- Bearing for the plunger rod in a coffee press lid, and the stop at both ends of its travel.
- Datum: top of the lid at its centre, z = 0, up positive.
- Rod: 5 mm, slides 122 mm and turns. It is fitted after the guide.
- Lid: 10.5 mm hole in the 0.5 mm cover, then a socket down to z = -21.9, its bore 9.25 mm at the lower end. The guide must go in from above without tools and stay in.
- Knob: flat foot, 13.6 mm across, lands at z = 3.6 with up to 40 N.
- Lock nut on the rod: 9 mm round with a rounded nose, strikes the guide's lower end. The filter's spring stands 3.1 mm below the nut's top and must not touch the lid's skirt, which ends at z = -27.4.
- Hot steam and coffee. 100,000 a year.

One polypropylene moulding runs on the steel rod without grease and snaps into the lid. The collar is 15.2 mm across and 3.6 mm high, and takes the knob.

The shank is 9 mm and splits into two legs by a gap 2 mm wide and 18 mm long. Barbs make the legs 10.4 mm across. They close by 1.15 mm to pass the 9.25 mm socket, then catch 0.3 mm below it. Once the rod is in, the legs can close only about 0.85 mm, so the rod locks the snap.

The lower end is at z = -25.2. The nut strikes it there and lifts the guide through its 0.3 mm of play until the barbs catch. That leaves the spring 0.6 mm short of the skirt (25.2 - 0.3 + 3.1 = 28.0, against 27.4). The barbs are 3 mm high for this: with 2.5 mm only 0.1 mm would be left, less than the mouldings can vary, and the spring might touch.

The bore is 5.35 mm at the top, where the rod bears, and opens to 5.9 mm at the bottom so that its core can draw out.

CAD program (FreeCAD, mm):

```python
"""Rod guide. Two legs spring together to pass the liner's socket, and their barbs catch under it."""

import FreeCAD as App
import Part
from FreeCAD import Vector

ROD_D = 5
CAP_H = 8.3
CAP_CROWN = 1.1
CAP_HOLE = 10.5
SOCKET_DROP = 12.5
COLLAR_R, COLLAR_H, COLLAR_EDGE = 7.6, 3.6, 2.4
COLLAR_DRAFT = 0.15  # its flat faces slope to leave the mould
GUIDE_R, GUIDE_PLAY, GUIDE_DRAFT = 4.5, 0.35, 0.27
BARB, BARB_H, BARB_TIP_R, LEG_GAP, LEG_L = 0.7, 3, 3.6, 2, 18  # the barbs' height keeps the filter's spring off the lid's skirt
SNAP_PLAY = 0.3
COLLAR_Z = CAP_H + CAP_CROWN
GUIDE_NECK = COLLAR_Z + SOCKET_DROP + SNAP_PLAY
GUIDE_END = GUIDE_NECK + BARB_H


def guide_bore():
    r = (ROD_D + GUIDE_PLAY) / 2
    return Part.makeCone(r + GUIDE_DRAFT, r, GUIDE_END + COLLAR_H, Vector(0, 0, -GUIDE_END))


def barb(y):
    return Part.makeCone(BARB_TIP_R, GUIDE_R, BARB_H, Vector(0, y, -GUIDE_END))


bore = guide_bore()
leg_gap = Part.makeBox(2 * COLLAR_R, LEG_GAP, LEG_L, Vector(-COLLAR_R, -LEG_GAP / 2, -GUIDE_END))

profile = [(0, COLLAR_H), (0, -GUIDE_NECK), (GUIDE_R, -GUIDE_NECK), (GUIDE_R, 0), (CAP_HOLE / 2, 0), (COLLAR_R, COLLAR_DRAFT),
           (COLLAR_R, COLLAR_H - COLLAR_DRAFT), (BARB_TIP_R, COLLAR_H)]
wire = Part.makePolygon([Vector(x, 0, z) for x, z in profile + profile[:1]])
guide = Part.Face(wire).revolve(Vector(0, 0, 0), Vector(0, 0, 1), 360)
top_edge = [e for e in guide.Edges
            if isinstance(e.Curve, Part.Circle)
            and abs(e.Curve.Radius - COLLAR_R) < 1e-6
            and e.Curve.Center.z > COLLAR_H / 2]
guide = guide.makeFillet(COLLAR_EDGE, top_edge)
guide = guide.fuse(barb(BARB)).fuse(barb(-BARB)).cut(bore).cut(leg_gap).removeSplitter()

result = guide
Part.show(result)
```
